The tilting camera of a small drone looks out through a flat glass window. One part has to hold that window in front of the lens and seal it against dust.

Datum: the camera head's front face, on the lens axis; distances run forward.
- Head: a round collar 17.6 mm in diameter stands 1.6 mm out of the face. The face is 22.2 mm across, and nothing may overhang it.
- Window: 15.6 mm diameter, 0.8 mm thick.
- Lens: its dome reaches 2.2 mm forward and must not touch the glass. The lens barrel is 13.6 mm across up to 1.4 mm forward.
- Field of view: 155°, not to be cut off.
- Handling and narrow obstacles may knock the front.
- 1,000 a year.

Everything here is round and concentric, and a thousand a year do not call for a mould. I turn the ring from 6061-T6 bar. The window seat and the front are cut in one chucking, and the ring is then turned round for the collar's seat.

The rear bore is 17.7 mm and 1.7 mm deep. It slips over the collar with 0.05 mm all round for adhesive and bears on the head's face.

An inner flange with a 14.2 mm opening separates the two seats. The glass rests on it 2.6 mm forward, so the lens's dome has 0.4 mm to spare. Seen from the dome's tip, the rim lies atan(7.85 / 1.3) = 81° off the axis, just outside the 77.5° that the view needs. Whether the picture's corners stay clear is to be tested.

The window's seat is 15.7 mm across and 0.9 mm deep. The glass lies 0.1 mm below the rim, so a flat object meets metal first.

Outside, the ring is 22 mm across and 3.5 mm long, with a chamfered front edge.

The model, in FreeCAD:

```python
"""Lens ring."""

import FreeCAD as App
import Part
from FreeCAD import Vector

HEAD_FRONT = -8
LENS_RING_D, LENS_FRONT, LENS_SEAT_D, WINDOW_D, WINDOW_T = 22, -11.5, 17.6, 15.6, 0.8


def turned(*outline):
    """A body of revolution about z. A corner is (r, z)."""
    points = [Vector(r, 0, z) for r, z in outline]
    face = Part.Face(Part.makePolygon(points + points[:1]))
    return face.revolve(Vector(0, 0, 0), Vector(0, 0, 1), 360)


LENS_RING_L = HEAD_FRONT - LENS_FRONT
LENS_RING_OUTLINE = [(LENS_SEAT_D / 2 + 0.05, 0), (LENS_RING_D / 2, 0), (LENS_RING_D / 2, LENS_RING_L - 1.2), (LENS_RING_D / 2 - 1, LENS_RING_L), (WINDOW_D / 2 + 0.05, LENS_RING_L),
                     (WINDOW_D / 2 + 0.05, LENS_RING_L - WINDOW_T - 0.1), (WINDOW_D / 2 - 0.7, LENS_RING_L - WINDOW_T - 0.1), (WINDOW_D / 2 - 0.7, 1.7), (LENS_SEAT_D / 2 + 0.05, 1.7)]


def make_lens_ring():
    return turned(*LENS_RING_OUTLINE)


result = make_lens_ring()
Part.show(result)
```
